The valve box on our robot's elbow is much longer than the two cast ribs it stands on. Please design what carries it. x is measured forward from the elbow axis, y sideways from the middle.

The ribs' level tops run from x 112 to 136 and from 152 to 176, with four M6 threads at x 124 and 164, y ±36. The box has a flat floor of 2 mm sheet from x 52 to 335, 122 mm wide, and its front end reaches x 362. The four M6 screws pass through it from above, and two M5 screws hold it down at x 322, y ±48; nothing can be reached from below there. Two nuts, 8 mm across, stand 2.5 mm out of its underside at x 268 and 300, y 24.

Box and contents weigh about 3.5 kg, and hard stops reach 3 g. Oil mist is normal. Build rate: 400 a year.

The box overhangs the front rib by 186 mm, and its own 2 mm floor would quiver there. A flat 6 mm plate under it is about 25 times as stiff, since stiffness grows with the cube of thickness.

The plate measures 270 × 112 mm, from x 60 to 330, and so stays hidden under the box. Some 2.1 kg of the box, 93 mm beyond the rib at 3 g, bends it with 5.7 N m: about 9 MPa.

The thickness also gives the two M5 screws a full thread in the plate itself, so no nuts are needed below. Four 6.6 mm holes pass the M6 screws, and two 11 mm holes make room for the nuts under the box.

S235 is laser-cut in one outline with 6 mm corners, tapped, tumbled and powder-coated. There is nothing to bend.

The part in CadQuery (millimetres):

```python
"""Box bracket."""

import cadquery as cq

CLEARANCE = {3: 3.4, 4: 4.5, 5: 5.5, 6: 6.6, 8: 9, 10: 11, 12: 13.5, 16: 17.5, 20: 22}

BOX_SCREWS = [(x, y) for x in (124, 164) for y in (-36, 36)]
BRACKET, BRACKET_THICK, BRACKET_SCREWS = (60, 330, -56, 56), 6, [(322, -48), (322, 48)]  # under the box
VALVE_AT = (284, 24)
VALVE_SCREWS = [(-16, 0), (16, 0)]

x0, x1, y0, y1 = BRACKET

bracket = (
    cq.Workplane("XY", origin=(x0, y0, 0))
    .box(x1 - x0, y1 - y0, BRACKET_THICK, centered=False)
    .edges("|Z")
    .fillet(6)
    .faces(">Z")
    .workplane(origin=(0, 0, 0))
    .pushPoints(BOX_SCREWS)
    .hole(CLEARANCE[6])
    .pushPoints(BRACKET_SCREWS)
    .hole(5)
    .center(*VALVE_AT)
    .pushPoints(VALVE_SCREWS)
    .hole(11)
)

result = bracket
```
